- Bridges two sensor tracks so that a controller can read a nut's position; signal current only, well under 1 mA.
- Datum: the forward of two 1 mm plastic studs on the nut's floor. The second is 2.3 mm behind it.
- Tracks: 1.6 mm wide, centred 2.2 mm either side of the studs, 1.07 mm above the floor.
- The nut's channel is 6 mm wide and ends 4.3 mm behind the datum.
- A metal rod begins 1.7 mm ahead of the datum and must never be touched.
- The nut slides 50 mm and has 0.15 mm of play up and down.
- Dry air, years of light use, 10,000 pieces a year.

A break in contact reads as a false position, so each track gets two fingers rather than one. Phosphor bronze is springy and stamps well at 0.06 mm; hard gold over nickel keeps the contact resistance steady at such small currents.

All four fingers, 0.45 mm wide, grow from a cross bar 5.6 mm long. They rise at 27° and end in a rounded crown, so they slide either way without digging in. The free shape is 1.47 mm high, and the tracks press it down by 0.4 mm, to about 20°. Formed at 20°, it would be 1.1 mm high, overlap the tracks by only 0.03 mm and lose contact within the nut's play. The 7° more cover the 0.15 mm of play and leave 0.25 mm for tolerances and pressure.

Between them lies a tongue 2.2 mm wide with two 1.1 mm holes for the studs. Fixing the piece there leaves the fingers free along their length. The bar sits 1.3 mm ahead of the first stud, which keeps 0.4 mm between it and the rod, and the tongue ends inside the nut's channel.

The model, in build123d:

```python
"""Wiper. Four spring fingers along x, two on each track, beside a tongue that is staked to the nut.

x runs rearward from the bar's front edge, 1.3 mm ahead of the datum stud; z = 0 is the nut's floor.
"""

import math
from build123d import *

TUBE_W = 12
TUBE_SKIN = 0.7
GROOVE_Z = TUBE_W / 2 - TUBE_SKIN
NUT_FLOOR = 3.8
STRIP_T = 0.4
TRACK_Y = 2.2
WIPER_T, WIPER_BAR, WIPER_TONGUE_W, WIPER_L, WIPER_BEND_R = 0.06, 0.6, 2.2, 4.7, 0.4
FINGER_W, FINGER_GAP, FINGER_ROOT, FINGER_ANGLE, FINGER_TIP = 0.45, 0.3, 1.1, 20, 0.4
FINGER_PRELOAD = 7  # degrees steeper than at work: the free fingers stand 0.37 above WIPER_H, more than the nut's play and the tolerances
FINGERS_Y = [side * TRACK_Y + k * (FINGER_W + FINGER_GAP) / 2 for side in (-1, 1) for k in (-1, 1)]
WIPER_W, WIPER_H = 2 * FINGERS_Y[-1] + FINGER_W, GROOVE_Z - STRIP_T - NUT_FLOOR
FINGER_L = (WIPER_H - WIPER_T - (2 * WIPER_BEND_R + WIPER_T) * (1 - math.cos(math.radians(FINGER_ANGLE)))) / math.sin(math.radians(FINGER_ANGLE))
STUDS = (1.3, 3.6)
STUD_HOLE_D = 1.1

radius = WIPER_BEND_R + WIPER_T / 2
free_angle = FINGER_ANGLE + FINGER_PRELOAD
with BuildPart() as wiper:
    with BuildSketch():
        Rectangle(WIPER_BAR, WIPER_W, align=(Align.MIN, Align.CENTER))
        Rectangle(WIPER_L, WIPER_TONGUE_W, align=(Align.MIN, Align.CENTER))
        with Locations(*[(x, 0) for x in STUDS]):
            Circle(STUD_HOLE_D / 2, mode=Mode.SUBTRACT)
    extrude(amount=WIPER_T)
    for y in FINGERS_Y:
        with BuildLine(Plane.XZ.offset(-y)):
            root = Line((WIPER_BAR, WIPER_T / 2), (FINGER_ROOT, WIPER_T / 2))
            knee = CenterArc(root @ 1 + (0, radius), radius, -90, free_angle)
            arm = Line(knee @ 1, knee @ 1 + knee % 1 * FINGER_L)
            crown = RadiusArc(arm @ 1, arm @ 1 + (2 * radius * math.sin(math.radians(free_angle)), 0), radius)
            Line(crown @ 1, crown @ 1 + crown % 1 * FINGER_TIP)
        with BuildSketch(Plane.YZ.offset(WIPER_BAR)):
            with Locations((y, WIPER_T / 2)):
                Rectangle(FINGER_W, WIPER_T)
        sweep()

result = wiper.part
```
